In the tilt joint of a robot's screen head, a friction clutch slips at 3 N m when someone forces the screen. We need the piece between its outer lining and its springs.

Neighbours, all on one axis:
- a stud with an M10 thread and two flats, 8.5 mm apart;
- a friction lining, 24 mm outside and 10.2 mm inside, that rubs on one face;
- disc springs, 20 mm outside, that press on the other face with 550 N, close round the stud.

Half the slipping torque, 1.5 N m, passes through this face. None of it may reach the nut that sets the springs, or the setting would drift. The surface must not rust against the lining. The joint sits indoors. Quantity: 600 a year.

A round washer would be dragged along by the lining and work on the nut. So the hole is keyed: a 10.2 mm bore with two flats 8.7 mm apart, 0.2 mm over the stud's, which slides on freely but can't turn. The 1.5 N m bears on two of the stud's corners, each at a lever of about 2.47 mm once the play is taken up, with some 304 N.

The springs press near the bore, while the lining reaches out to 24 mm. The washer has the lining's full diameter and is 2 mm thick, so that it spreads the 550 N instead of dishing.

Stainless steel 304 keeps the rubbing face free of rust without a coating that would wear off and change the friction. The shape is flat, so the laser cuts outline and keyed hole together, and 600 a year needs no stamping tool.

The part in FreeCAD (millimetres):

```python
"""Clutch washer."""

import FreeCAD as App
import Part
from FreeCAD import Vector

EAR_X = 44
SHEET = 2
HUB_D = 24
DISC = (20, 10.2, 0.8)
STUD_FLATS = (8.5, EAR_X + 4.5)
d = HUB_D
bore = DISC[1]
across_flats = STUD_FLATS[0] + 0.2

washer = Part.makeCylinder(d / 2, SHEET)
hole = Part.makeCylinder(bore / 2, SHEET + 2, Vector(0, 0, -1))
flats = Part.makeBox(across_flats, d, SHEET + 4, Vector(-across_flats / 2, -d / 2, -2))
washer = washer.cut(hole.common(flats))

result = washer
Part.show(result)
```
